- Job: carries a small servo motor on its machine and holds the front shaft bearing. 6,000 a year.
- Datum: mounting face, z = 0, z to the rear, on the shaft axis.
- Machine: 40 mm square face; pilot 30 h7, 2.5 mm forward; two M4 screws at 23 mm radius, 45° and 225°.
- Motor frame: butts at z = 5, with a 35 mm bore to be centred and sealed by a 33 x 1 O-ring.
- Two M3 tie bolts arrive from behind at 23 mm radius, 135° and 315°, with tips at z = 0.5.
- Bearing: 22 mm outside, z = 0 to 7. It must slide under heat. A wave washer in front of it works at 0.8 mm height and 37 N.
- Shaft: 8 mm, turning at up to 5000 rpm.
- Winding resin begins at z = 9.
- Loads: 71 N radial on the bearing, 0.96 Nm about the axis.

Pilot, bearing seat and rear spigot must share one axis, while the rest only needs to be solid. At 6,000 a year that suits an A380 die casting with 0.4 mm left on the faces to be turned.

The bearing seat is 22.01 mm, so the ring can slide. It runs 0.8 mm past the bearing for the washer. The shaft hole is 10.4 mm, 1.2 mm clear all round.

The spigot is 34.96 mm, 0.04 mm under the frame's bore, and 3.5 mm long. Its groove leaves 0.8 mm for the 1 mm cord, a 20% squeeze. The spigot ends at z = 8.5, short of the resin.

A solid rear would be a thick lump of metal that shrinks unevenly. A ring pocket therefore separates the bearing hub from the spigot, with four ribs across it. The hub wall is about 1.6 mm.

The tie bolts get M3 threads through the full 5 mm, and the mounting screws 4.5 mm holes.

The model, in build123d:

```python
"""Front flange."""

from math import cos, radians, sin, tan
from build123d import *

FRAME_AT = 5
SQUARE, CORNER_R = 40, 2.5
BOLT_R, MOUNT_ANGLES, TIE_ANGLES = 23, (45, 225), (135, 315)
PILOT_D, PILOT_H, SHAFT_HOLE_D = 29.99, 2.5, 10.4
LEAD = 0.3
STOCK = 0.4  # on the machined faces of castings
CLEAR = {2: 2.2, 2.5: 2.9, 3: 3.4, 4: 4.5}  # clearance holes
FRONT_REGISTER_D = 35
SPIGOT_PLAY = 0.04
SPIGOT_H = 3.5
GROOVE_FROM = 0.9
GROOVE_W = 1.5
GROOVE_DEPTH = 0.8
FRONT_BEARING = (8, 22, 7, 12.5)
FRONT_SEAT_D = 22.01
WAVE_ROOM = 0.8
FLANGE_HUB_D, FLANGE_HUB_TOP, FLANGE_POCKET_D, FLANGE_POCKET_FLOOR, FLANGE_RIB = 26, 7.5, 30.6, 4, 1.6
FLANGE_DRAFT, CORE_DRAFT, CAST_R = 1.5, 4, 0.6


def polar(r, angle):
    return r * cos(radians(angle)), r * sin(radians(angle))


def around(r, angles, z=0):
    return [(*polar(r, a), z) for a in angles]


def lean(height, draft):
    return height * tan(radians(draft))


def half_section(points):
    """The (radius, z) outline of a round feature."""
    with BuildSketch(Plane.XZ) as section:
        Polygon(*points, align=None)
    return section.sketch


def taper_pin(d, height, draft):
    """A core pin or boss that narrows from d at z = 0 toward height (which may be negative)."""
    with BuildPart() as pin:
        revolve(half_section([(0, 0), (d / 2, 0), (d / 2 - lean(abs(height), draft), height), (0, height)]), Axis.Z)
    return pin.part


def edges_at(shape, z):
    """The edges that lie flat at a height."""
    return [e for e in shape.edges() if abs(e.bounding_box().min.Z - z) + abs(e.bounding_box().max.Z - z) < 0.01]


def spigot_outline(bore, z, way):
    """(radius, z) along a spigot with its O-ring groove, from the joint face at z to the tip."""
    r, root = (bore - SPIGOT_PLAY) / 2, bore / 2 - GROOVE_DEPTH
    steps = [(r, 0), (r, GROOVE_FROM), (root, GROOVE_FROM), (root, GROOVE_FROM + GROOVE_W), (r, GROOVE_FROM + GROOVE_W), (r, SPIGOT_H - LEAD), (r - LEAD, SPIGOT_H)]
    return [(radius, z + way * h) for radius, h in steps]


BEYOND = SQUARE * 0.75  # a radius outside the corners


def front_flange_casting():
    top, hub_top = FRAME_AT + STOCK, FLANGE_HUB_TOP + STOCK
    tip = top + SPIGOT_H
    # the hub stands lower than the spigot, in a ring pocket with four ribs
    with BuildPart() as pockets:
        with BuildSketch(Plane.XY.offset(hub_top)) as plan:
            Circle(FLANGE_POCKET_D / 2 - lean(tip - hub_top, CORE_DRAFT))
            Circle(FLANGE_HUB_D / 2 - STOCK, mode=Mode.SUBTRACT)
            for angle in MOUNT_ANGLES[0], TIE_ANGLES[0]:
                Rectangle(SQUARE, FLANGE_RIB, rotation=angle, mode=Mode.SUBTRACT)
            fillet(plan.vertices(), 1)
        extrude(amount=FLANGE_POCKET_FLOOR - hub_top, taper=CORE_DRAFT)
        fillet(edges_at(pockets, FLANGE_POCKET_FLOOR), CAST_R)
    with BuildPart() as casting:
        with BuildSketch(Plane.XY.offset(top)):
            RectangleRounded(SQUARE, SQUARE, CORNER_R)
        extrude(amount=-top - STOCK, taper=FLANGE_DRAFT)
        with Locations((0, 0, -STOCK)):
            add(taper_pin(PILOT_D + 3 * STOCK, -PILOT_H, CORE_DRAFT))
        with Locations((0, 0, top)):
            add(taper_pin(FRONT_REGISTER_D + 3 * STOCK, SPIGOT_H, CORE_DRAFT))
        with Locations((0, 0, tip)):
            add(taper_pin(FLANGE_POCKET_D + LEAD / 2, hub_top - tip, CORE_DRAFT), mode=Mode.SUBTRACT)
        add(pockets.part, mode=Mode.SUBTRACT)
        with Locations((0, 0, hub_top)):
            add(taper_pin(FRONT_BEARING[1] - STOCK * 1.5, -FLANGE_HUB_TOP - WAVE_ROOM, CORE_DRAFT), mode=Mode.SUBTRACT)
        fillet(edges_at(casting, STOCK - WAVE_ROOM), CAST_R)
        with Locations((0, 0, STOCK - WAVE_ROOM)):
            add(taper_pin(SHAFT_HOLE_D - 1.5 * STOCK, -PILOT_H, CORE_DRAFT), mode=Mode.SUBTRACT)
    return casting.part


FLANGE_FRONT = [(SHAFT_HOLE_D / 2 + LEAD, -PILOT_H), (PILOT_D / 2 - LEAD, -PILOT_H), (PILOT_D / 2, LEAD - PILOT_H), (PILOT_D / 2, 0), (BEYOND, 0)]
FLANGE_BORE = [(FRONT_SEAT_D / 2 + LEAD, FLANGE_HUB_TOP), (FRONT_SEAT_D / 2, FLANGE_HUB_TOP - LEAD), (FRONT_SEAT_D / 2, -WAVE_ROOM), (SHAFT_HOLE_D / 2, -WAVE_ROOM), (SHAFT_HOLE_D / 2, LEAD - PILOT_H)]
FLANGE_SPIGOT = spigot_outline(FRONT_REGISTER_D, FRAME_AT, 1)
FLANGE_SPIGOT_BORE = FLANGE_POCKET_D + LEAD

tip, inside = FRAME_AT + SPIGOT_H, FLANGE_SPIGOT_BORE / 2
with BuildPart() as flange:
    add(front_flange_casting())
    # turned: pilot, both faces, spigot and bearing seat
    revolve(half_section([*FLANGE_FRONT, (BEYOND, FRAME_AT), *FLANGE_SPIGOT, (inside, tip), (inside, FLANGE_HUB_TOP), *FLANGE_BORE]), Axis.Z, mode=Mode.INTERSECT)
    with Locations(*around(BOLT_R, MOUNT_ANGLES)):
        Hole(CLEAR[4] / 2)
    with Locations(*around(BOLT_R, TIE_ANGLES)):
        Hole(3 / 2)

result = flange.part
```
